A safety switch must tell whether a stacker's carriage is within its first 200 mm of lift. The switch is an M18 x 1 inductive type, 45 mm long, and looks sideways at the inner face of a carriage cheek, whose lower edge rests on the mast's steel foot when lowered. Its face should stand 3 mm from the cheek. Design its support on that foot, 120 a year. As the carriage rises, bolt heads and washers sweep past up to 18 mm ahead of the switch's axis, and the fork's root passes 22 mm behind it. There is no load but the switch's 45 g and the shocks of travel.

The cheek's lower edge starts at the foot, so a switch whose axis is 200 mm above the foot loses sight of it after 200 mm of lift. That sets the hole's height.

A flat upright plate is enough, welded to the foot at its lower end. It is 32 mm wide, so it stays 2 mm clear of the sweeping washers and 6 mm clear of the fork's root. It stands 12 mm from the cheek, out of the carriage's way, and the switch reaches across the rest.

The M18 x 1 thread is tapped straight into the plate. At 8 mm thickness that is eight turns, so the gap is set by screwing the switch in or out and held by a single lock nut. The plate ends 22 mm above the axis, which leaves 13 mm of steel over the thread. It is laser-cut from S235 and tumbled.

The model, in build123d:

```python
"""Switch post, drawn lying flat: x runs from the truck's nose toward the fork tips, y up from the floor, z toward the cheek.
The foot's top, on which the post stands, is at y = 120."""

from build123d import *

MAST_FOOT = 120
LOW_SWITCH, SWITCH_POST = (944, MAST_FOOT + 200), (168, 32, 8)  # it sees the carriage's cheek for the first 200 mm of lift


def holes(d, points):
    with Locations(*points):
        Circle(d / 2, mode=Mode.SUBTRACT)


def panel(x0, x1, y0, y1, radius=0.0, mode=Mode.ADD):
    with Locations(((x0 + x1) / 2, (y0 + y1) / 2)):
        if radius:
            RectangleRounded(x1 - x0, y1 - y0, radius, mode=mode)
        else:
            Rectangle(x1 - x0, y1 - y0, mode=mode)


(y, z), (_, width, t) = LOW_SWITCH, SWITCH_POST
with BuildPart() as part:
    with BuildSketch():
        panel(y - width / 2, y + width / 2, MAST_FOOT, z + 22)
        holes(18, [LOW_SWITCH])
    extrude(amount=t)

result = part.part
```
